Each of a pipette's eight cylinders has a seal held down by a small spring, and this part keeps that spring compressed and lets the whole channel be handled as one. The cylinder ends in a bead of 6.1 mm on a 5.3 mm barrel; from the bead's underside as zero, the spring (3.8 mm outside, 1.3 N) must end at 6.2 mm, a crossbar comes down to 8.1 mm and a rail lies at −1.4 mm. A 1.01 mm piston slides through along the axis and is threaded in from above. The small spring stands on a plate over the seal, and the plate's 3 mm stem reaches up inside it to 0.3 mm below its upper end. A second spring, 7.4 mm outside and 6.2 mm inside, sits round the barrel, and must not slip off over the bead when the channel is out of the pipette. The cylinders stand in a row at 9 mm pitch, between walls 5 mm either side of the row's centreline. In every other gap between cylinders a 4.7 mm post crosses midway from wall to wall, its centre at 5.4 mm, so each cylinder has 2.15 mm of room on one side of its axis. At each end of the row, from 5.6 mm up, a guide leaves the last cylinder only 2.0 mm on its other side. Assembly is by hand without tools, 80,000 a year, and the part must survive an autoclave at 121 °C.

A stirrup does this in one piece: a roof 1.3 mm thick over the spring, and two legs that snap under the bead. The legs stand across the row, where 7.9 mm overall fits between the walls. Along the row the part is only 3.6 mm wide, which leaves 0.35 mm beside a post and 0.2 mm beside the guide at each end of the row.

Each leg is 0.8 mm thick and catches 0.35 mm under the bead. Over its 6.2 mm length the strain in snapping is 1.5 × 0.8 × 0.35 / 6.2² = 1.1%, which PVDF bears easily, and it also bears steam. Sloping ends spread the legs as they are pushed on.

The roof's top lies at 7.5 mm, 0.6 mm under the crossbar at its lowest, and the legs end 0.3 mm above the rail, where they also keep the second spring from slipping off. The piston's hole is a funnel, 1.8 mm at the top and 1.66 mm below, so a thin piston finds its way in and then runs without touching, as long as the stirrup sits within (1.66 − 1.01) / 2 = 0.32 mm of centre. Along the row legs and barbs are flat, and until the piston is in, only friction under the spring's force, about 2 × 0.2 × 1.3 = 0.5 N, would stop a plain stirrup from sliding off sideways. So the roof has a stud round the hole, 3 mm across and 0.8 mm long, that reaches down into the spring's 3.2 mm bore, and the spring in turn sits round the plate's stem. Stud and stem each have 0.1 mm of play in the spring, and the plate has 0.1 mm in the cylinder, so the stirrup stays within 0.3 mm of centre; at the ends of the row the guide may take up the last 0.1 mm of that.

The plate's designer is asked to make the stem 0.8 mm shorter, which keeps 0.3 mm between stem and stud. At its present length the stem would run 0.5 mm into the stud.

The constant outline suits a simple two-part mould, with one sliding pin for the hole; parted at mid-width, the mould forms the stud too.

The model, in OpenSCAD:

```openscad
// Seal retainer. A stirrup that snaps under the cylinder's bead and keeps seal, plate and both springs on it, so that a channel is changed as one.

$fn = 96;

PISTON_D = 1.01;
BARREL_D = 5.3;
BEAD_D = 6.1;
BEAD_Z = 51.4;
STIRRUP_Z = 57.6;
STIRRUP_T = 1.3;

leg = BEAD_D / 2 + 0.1;
barb = BARREL_D / 2 + 0.05;
roof = STIRRUP_Z - BEAD_Z;
wall = 0.8;
foot = -1.1;
width = 3.6;
corner_r = 0.5;
hole_d = PISTON_D + 0.8;
hole_taper = 2;
stud_d = 3;
stud_l = 0.8;
eps = 0.01;

// What a drafted wall moves in over this length.
function lean(length, taper) = abs(length) * tan(taper);

// An upright outline, half_w to each side, with its two top corners rounded.
module arch(half_w, z0, z1) {
    hull() {
        translate([-half_w, z0])
            square([2 * half_w, z1 - corner_r - z0]);
        for (side = [-1, 1])
            translate([side * (half_w - corner_r), z1 - corner_r])
                circle(r = corner_r);
    }
}

module outline() {
    difference() {
        arch(leg + wall, foot, roof + STIRRUP_T);
        arch(leg, foot - eps, roof);
    }
    // Barbs that snap under the bead
    for (side = [0, 1])
        mirror([side, 0])
            polygon([
                [barb, 0], [barb, -0.3], [leg, foot],
                [leg + wall / 2, foot], [leg + wall / 2, 0]
            ]);
}

difference() {
    union() {
        rotate([90, 0, 90])
            linear_extrude(height = width, center = true)
                outline();

        // Stud in the spring's bore, keeps the stirrup from sliding off along the row
        translate([0, 0, roof - stud_l])
            cylinder(h = stud_l + eps, d = stud_d);
    }

    // Tapered hole through roof and stud
    translate([0, 0, roof - stud_l - eps])
        cylinder(
            h = STIRRUP_T + stud_l + 2 * eps,
            r1 = hole_d / 2 - lean(STIRRUP_T + stud_l + eps, hole_taper),
            r2 = hole_d / 2 + lean(eps, hole_taper)
        );
}
```
